Between two belt stages in a robot's arm runs a vertical idler shaft. Your part carries its bearings and slides to tension the upper belt. Datum: the idler's axis at the arm's deck, with x along the arm.

The bearings are two 6001 (12 × 28 × 8 mm) with 7 mm spacers between them. The upper one's top face must be 5.5 mm above the deck. The deck is open to 43 mm radius round the axis and about 96 mm wide; it has M4 threads at (−26.5, ±43) and (26.5, ±42). Below, a large pulley turns with its rim's top 21 mm under the deck; its Ø17 hub rises to the lower bearing. The upper belt runs from 9 mm above the deck and pulls with up to 300 N, 15 mm above the middle of the upper bearing. Allow ±1.5 mm of adjustment along x. Clean, dry air under a cover. 400 a year.

The belt pulls above both bearings, whose middles are 15 mm apart, so this belt alone puts 300 × 30 / 15 = 600 N on the upper one. Both therefore sit in one bore, cut from above in one setting, and cannot be out of line.

The part is milled from 6061. A plate 5.5 mm thick lies on the deck, and a Ø42 boss hangs 19.5 mm into the opening, with 7 mm of wall round the Ø28 bore and 1.5 mm left over the pulley. A 2 mm lip with a Ø24 hole carries the lower outer ring.

From above, two M4 threads at y = ±17.5 take screws whose washers overlap the upper outer ring. Low heads stay under the belt.

The plate is H-shaped: two 13 mm bars reach the deck's threads and a 46 mm web joins them. Four slots, 4.5 mm wide with 3 mm between end centres, give the ±1.5 mm.

CAD program (FreeCAD, mm):

```python
"""Idler holder."""

import FreeCAD as App
import Part
from FreeCAD import Vector

PITCH = {3: 0.5, 4: 0.7, 5: 0.8, 6: 1, 10: 1.5, 16: 2} | {8: 1, 14: 1, 17: 1, 20: 1, 28: 1, 32: 1.5}  # screws, and the fine threads of fittings
CLEAR = {3: 3.4, 4: 4.5, 5: 5.5, 6: 6.6, 10: 11}
LEAD = 0.5  # lead-in chamfer


def pairs(xs, y, z=0):
    return [(x, side * y, z) for x in xs for side in (-1, 1)]


TRAY_Z = 222
TRAY_H = 43
DECK = TRAY_Z + TRAY_H
SECOND_Z = 273
GUIDE_H = 2.5
BEARING_D = 28
BEARING_H = 8
SPACER_H = 7
HOLDER_TOP = SECOND_Z - GUIDE_H
HOLDER_SEAT = HOLDER_TOP - 2 * BEARING_H - SPACER_H
HOLDER_T, HOLDER_L, HOLDER_W, HOLDER_WAIST, HOLDER_BAR, HOLDER_BOSS, HOLDER_LIP = HOLDER_TOP - DECK, 66, 93.5, 46, 13, 42, 2
HOLDER_SLOTS, HOLDER_TRAVEL = pairs((-26.5,), 43) + pairs((26.5,), 42), 3
HOLDER_TAPS = pairs((0,), 17.5, HOLDER_T)


def tap(size, place, depth):
    """A blind thread is drilled three pitches deeper."""
    core = round(size - PITCH[size], 1)
    drilled = depth + 3 * PITCH[size]
    thread = Part.makeCylinder(size / 2, depth, Vector(*place) - Vector(0, 0, depth))
    return thread.fuse(Part.makeCylinder(core / 2, drilled, Vector(*place) - Vector(0, 0, drilled)))


def recess(x, z, d, depth, lead=0):
    """A round seat that enters a face at height z, with its lead-in."""
    seat = Part.makeCylinder(d / 2, depth, Vector(x, 0, z - depth))
    if lead:
        seat = seat.fuse(Part.makeCone(d / 2, d / 2 + lead, lead, Vector(x, 0, z - lead)))
    return seat


def slot(place, travel, width, height):
    x, y, z = place
    a, r = travel / 2, width / 2
    outline = Part.Wire([
        Part.LineSegment(Vector(x - a, y - r, z), Vector(x + a, y - r, z)).toShape(),
        Part.Arc(Vector(x + a, y - r, z), Vector(x + a + r, y, z), Vector(x + a, y + r, z)).toShape(),
        Part.LineSegment(Vector(x + a, y + r, z), Vector(x - a, y + r, z)).toShape(),
        Part.Arc(Vector(x - a, y + r, z), Vector(x - a - r, y, z), Vector(x - a, y - r, z)).toShape(),
    ])
    return Part.Face(outline).extrude(Vector(0, 0, height))


def holder_plate():
    x, y, waist, bar = HOLDER_L / 2, HOLDER_W / 2, HOLDER_WAIST / 2, HOLDER_W / 2 - HOLDER_BAR
    half = [(x, -y), (x, -bar), (waist, -bar), (waist, bar), (x, bar), (x, y)]
    points = [Vector(a, b, 0) for a, b in half + [(-a, -b) for a, b in half]]
    plate = Part.Face(Part.makePolygon(points + points[:1])).extrude(Vector(0, 0, HOLDER_T))
    for corner_x, radius in ((x, 2), (waist, 7)):
        corners = [e for e in plate.Edges
                   if abs(e.CenterOfMass.z - HOLDER_T / 2) < 1e-3 and abs(abs(e.CenterOfMass.x) - corner_x) < 1e-3]
        plate = plate.makeFillet(radius, corners)
    return plate


boss_h = DECK - HOLDER_SEAT + HOLDER_LIP
holder = holder_plate().fuse(Part.makeCylinder(HOLDER_BOSS / 2, boss_h, Vector(0, 0, -boss_h))).removeSplitter()
holder = holder.cut(recess(0, HOLDER_T, BEARING_D, HOLDER_TOP - HOLDER_SEAT, LEAD))
holder = holder.cut(recess(0, HOLDER_T, BEARING_D - 4, HOLDER_TOP - HOLDER_SEAT + HOLDER_LIP))
for place in HOLDER_SLOTS:
    holder = holder.cut(slot(place, HOLDER_TRAVEL, CLEAR[4], HOLDER_T))
for place in HOLDER_TAPS:
    holder = holder.cut(tap(4, place, 8.5))

result = holder.removeSplitter()
Part.show(result)
```
